We need the bright border that lies round an openwork watch dial. It also takes the blow when the watch falls on its face.

Datum: dial centre, x to 3 o'clock, y to 12; heights from the dial's face. The pocket round it measures 30.6 x 32.2 mm, with 6.2 mm corners and slightly bowed sides. The blue dial below has a 25.8 mm opening, and some blue should show inside the border. An overlay is glued on top by a rim 0.6 mm wide, whose outer edge lies 14.5 mm from the centre at 3 and 9 o'clock and 15.3 mm at 12 and 6.

Pins of 1.0 mm pass through at (11.5, 9.5), (-9.8, 11.5), (-7, -13.4) and (12.4, -6.5). A steel lip ends 0.5 mm above the dial; its flat end lies from 14.8 to 15.1 mm out at 3 o'clock. Coats and glue need 0.1 mm of that gap. Inside the lip, clear above the border, sits a ring with the hour marks; from the front the dial is seen only through its opening, 27.4 x 29.0 mm with bowed sides like the pocket's. In a fall the works strike the lip with 150 N. Quantity: 20,000 a year.

This is a flat plate with one round opening, so it is pierced and blanked from brass strip, tumbled and nickel-plated for a lasting bright face.

At 0.3 mm thick it stays 0.2 mm below the steel lip, or about 0.1 mm after coats and glue. The outline is 30.4 x 32.0 mm, 0.1 mm clear of the pocket on each side, so it reaches under the whole flat end of the lip. The 150 N spreads over some 30 mm² of contact, about 5 MPa.

The opening is 28.2 mm. It bares 1.2 mm of blue dial, of which 0.8 mm is seen at 3 and 9 o'clock, where the hour ring reaches in to 13.7 mm. It leaves 1.1 mm of frame there, of which the overlay's rim covers 0.4 mm, but the hour ring hides all of it from the front. From about 3.5 mm above and below these two points the bright border comes into view wherever the overlay leaves it open: 0.4 mm wide at 12 and 6 o'clock, and over 2 mm towards the corners.

The pin holes are 1.1 mm. Three are whole. The fourth, at (12.4, -6.5), breaks into the opening and becomes a notch. Beside the hole at (11.5, 9.5) only 0.27 mm of metal is left, a little under the thickness. It carries no load, but the first stampings should be checked there for rolled edges.

The model, in CadQuery:

```python
"""Dial frame."""

from math import sqrt
import cadquery as cq

OPEN_X, OPEN_Y, OPEN_R, OPEN_BOW = 13.7, 14.5, 4.6, 130
POCKET = 1.6
PLAY = 0.05
FRAME_T = 0.3
FRAME_R = 14.1
STUDS = [(3.5, 9.2, 75), (11.5, 9.5, 75), (-9.8, 11.5, 100), (-7, -13.4, 120), (5.6, -8.6, 125), (12.4, -6.5, 125)]  # x, y of each pin; the third figure is not used here, and the first and fifth pins stand in the opening
STUD_D = 1


def cushion(grow, height):
    """A plate in the shape of the hour ring's opening, grown all round."""
    x, y, bow = OPEN_X + grow, OPEN_Y + grow, OPEN_BOW + grow
    corner = x - bow + sqrt(bow**2 - y**2)
    return (
        cq.Workplane("XY")
        .moveTo(corner, -y)
        .threePointArc((x, 0), (corner, y))
        .lineTo(-corner, y)
        .threePointArc((-x, 0), (-corner, -y))
        .close()
        .extrude(height)
        .edges("|Z")
        .fillet(OPEN_R + grow)
    )


def stud_holes():
    return (
        cq.Workplane("XY")
        .pushPoints([stud[:2] for stud in STUDS])
        .circle(STUD_D / 2 + PLAY)
        .extrude(FRAME_T)
    )


result = (
    cushion(POCKET - 2 * PLAY, FRAME_T)
    .cut(cq.Workplane("XY").circle(FRAME_R).extrude(FRAME_T))
    .cut(stud_holes())
)
```
